On a robot's wrist, a side plate has a round opening through which a gear is reached. The opening needs a lid that can come off by itself.

- Opening: 158 mm across, in a plate 6.35 mm thick with a rounded end of 258 mm.
- Twelve M6 screws, evenly spaced on a 232 mm circle. Nine pass through the plate into the housing; three hold in the plate alone.
- Inside: grease at up to 0.2 bar. The gear's shaft ends 8 mm below the plate's outer face.
- Outside: hoses wind round the wrist, so no screw head may stand proud.
- The joint is bedded on sealant.
- Lathe capacity: 280 mm.
- One per robot, 150 robots a year.

Pressure is a small matter here: 0.2 bar on a 158 mm opening is 390 N over twelve screws. The screw heads set the thickness. An M6 head is 6 mm high, and sunk flush in a 10 mm disc it still has 4 mm of metal under it.

The disc is 260 mm across, which covers the plate's rounded end and still fits the lathe. It is turned from a sawn round of 6061-T6, and the twelve holes are drilled on the mill.

Its outer edge is bevelled by 2 mm, so that hoses slide over it. The middle is raised by 1 mm over a diameter of 98 mm. The underside is plain, as the shaft ends below the plate's face.

The model, in CadQuery:

```python
"""Round cover."""

import cadquery as cq

CLEARANCE = {6: 6.6}
COUNTERBORE = {6: 11}

WRIST_RADIUS = 129
COVER_PCD = 232
EDGE_BREAK = 0.5

# The profile (radius, z) turned about z
ROUND_COVER = [
    (0, 0),
    (WRIST_RADIUS + 1 - EDGE_BREAK, 0),
    (WRIST_RADIUS + 1, EDGE_BREAK),
    (WRIST_RADIUS + 1, 8),
    (WRIST_RADIUS - 1, 10),
    (49, 10),
    (48, 11),
    (0, 11),
]

result = (
    cq.Workplane("XZ")
    .polyline(ROUND_COVER)
    .close()
    .revolve(360, (0, 0), (0, 1))
    # counterbored screw holes, sunk from the rim's top face
    .copyWorkplane(cq.Workplane("XY", origin=(0, 0, 10)))
    .polarArray(COVER_PCD / 2, 0, 360, 12)
    .cboreHole(CLEARANCE[6], COUNTERBORE[6], 6)
)
```
